The last axis of a palletizing robot is hollow, and its cable and air hose need a fixed guard that also keeps the gearbox grease out. Measured down from the top face of the wrist housing, the guard is held in a 60 mm H7 bore, 25 mm deep, and hangs through a turning input shaft with a 63 mm bore. A 60 x 85 x 8 lip seal, which turns with the output at up to 190°/s, runs on it between 132 and 140 mm down, and is pushed on from below. The tool's face is 165 mm down and must stay clear. A split cable bush made for a 50 mm bore goes into the top. We need 400 a year.

The guard has to be round, straight and hard where the seal runs, so I turn it from C45, then induction harden and grind the lower end. The outside is 59.96 mm and the bore 50, which suits the bush and leaves a 5 mm wall.

Only the top 22 mm is made to 60.05, for a press fit in the housing. The rest slides through the bore without scoring the seal's track. A collar 66 across and 6 high sits on the housing's face and sets the depth, so the tube can't creep down into the tool. Inside the turning shaft there is 1.5 mm of air all round.

The tube ends 154 mm down, 14 past the seal and 11 short of the tool's face. Its last 10 mm taper by 2.5 mm in radius, about 14°, so that the lip opens gently as the seal is pushed on. The full diameter begins 4 mm below the seal.

The model, in FreeCAD:

```python
"""Wrist tube."""

import FreeCAD as App
import Part
from FreeCAD import Vector

LEAD_IN = 0.8
SLIP = 0.04
WRIST_TUBE = (60, 50, 160)


def spun(points):
    face = Part.Face(Part.makePolygon([Vector(r, 0, z) for r, z in points + points[:1]]))
    return face.revolve(Vector(0, 0, 0), Vector(0, 0, 1), 360)


def cable_tube(sizes):
    """Hangs by its collar, pressed in over the top 22. Its lower end is the seal's track, hard and ground, with a 14 degree nose for the seal's lip."""
    d, bore, length = sizes
    bottom, top = 6 - length, 6
    track = (d - SLIP) / 2
    press = round(1.0008 * d, 2) / 2
    collar = (d + 6) / 2
    outer = [
        (track - 2.5, bottom),
        (track, bottom + 10),
        (track, -22),
        (press, -22 + 1),  # a slight step is a ramp
        (press, 0),
        (collar - LEAD_IN, 0),
        (collar, LEAD_IN),
        (collar, top - LEAD_IN),
        (collar - LEAD_IN, top),
    ]
    inner = [
        (bore / 2 + LEAD_IN, bottom),
        (bore / 2, bottom + LEAD_IN),
        (bore / 2, top - LEAD_IN),
        (bore / 2 + LEAD_IN, top),
    ]
    return spun(outer + inner[::-1])


result = cable_tube(WRIST_TUBE)
Part.show(result)
```
